This is the backbone of a robot's pointing arm: it links the shoulder hub to a light hand and carries the arm's outer shell. 200 a year.

Datum: the shoulder axis; the arm hangs down from it.
- Hub: flange 40 mm across on the body side, with four M4 threads on a 31 mm circle, on the arm's centre lines, and an M5 screw on the axis.
- Shell: a plastic half-shell bonded on the outer side. Its rim is 80 mm wide round the axis and 74 wide round the wrist, 356 mm below. A plugged 12 mm hole in it, on the axis, lets the M5 screw in last.
- Hand: 62 mm wide and 10 thick, starting at the shell's lower end, 393 mm below the axis, and bonded on.
- The body's side is 8 mm away, and a fixed pad on it, 82 mm across round the axis, only 3 mm. Nothing may stick out toward them.
- Load: someone pulls outward at the wrist with 100 N.

The gap to the body, 8 mm and only 3 at the pad, rules out ribs or folds on the inner side, and the shell covers the outer, so the backbone is a flat plate. It follows the shell's rim, which gives the bond its full width. It is cut by laser and painted on the inner side and the edges. The outer side, which the shell and the hand cover, stays bare, as glue on paint holds only as well as the paint.

The pull decides the thickness. At the hub's lower screw the lever is 340 mm and the width, less the hole, 75 mm. In 4 mm plate that is 6 × 100 × 340 / (75 × 4²) = 170 MPa, averaged over the width. 6061-T6 bears about 240. In 3 mm it would be 302 MPa, and the arm would stay bent.

The bare plate would spring some 44 mm at the wrist. The bonded shell stiffens it, so that bond needs a test.

Below the wrist a tongue, 36 mm wide, runs 30 mm into the hand for gluing. Clearance holes put all screw heads on the outer side, under the shell.

The part in CadQuery (millimetres):

```python
"""Arm plate."""

import math
import cadquery as cq


def sin(angle):
    return math.sin(math.radians(angle))


def cos(angle):
    return math.cos(math.radians(angle))


ARM_PLATE_T = 4
ARM_R, WRIST_R, ARM_L = 40, 37, 356
HUB_PCD = 31
CLEAR = {4: 4.5, 5: 5.5}  # ISO 273 clearance holes


def arm_outline(inset=0):
    """Shoulder round the origin, wrist at -y."""
    top, low = ARM_R - inset, WRIST_R - inset
    slope = math.degrees(math.asin((ARM_R - WRIST_R) / ARM_L))
    a, b = (top * cos(slope), -top * sin(slope)), (low * cos(slope), -ARM_L - low * sin(slope))
    return (
        cq.Workplane("XY")
        .moveTo(*a)
        .threePointArc((0, top), (-a[0], a[1]))
        .lineTo(-b[0], b[1])
        .threePointArc((0, -ARM_L - low), b)
        .close()
    )


PALM_Y, PALM_W = -ARM_L - WRIST_R - 30, 36  # the plate's tongue in the hand

tongue = (
    cq.Workplane("XY")
    .box(PALM_W, 60, ARM_PLATE_T, centered=(True, False, False))
    .edges("|Z")
    .fillet(8)
    .translate((0, PALM_Y, 0))
)

plate = arm_outline().extrude(ARM_PLATE_T).union(tongue)

holes = (
    cq.Workplane("XY")
    .circle(CLEAR[5] / 2)
    .extrude(ARM_PLATE_T)
    .polarArray(HUB_PCD / 2, 0, 360, 4)
    .circle(CLEAR[4] / 2)
    .extrude(ARM_PLATE_T)
)

result = plate.cut(holes)
```
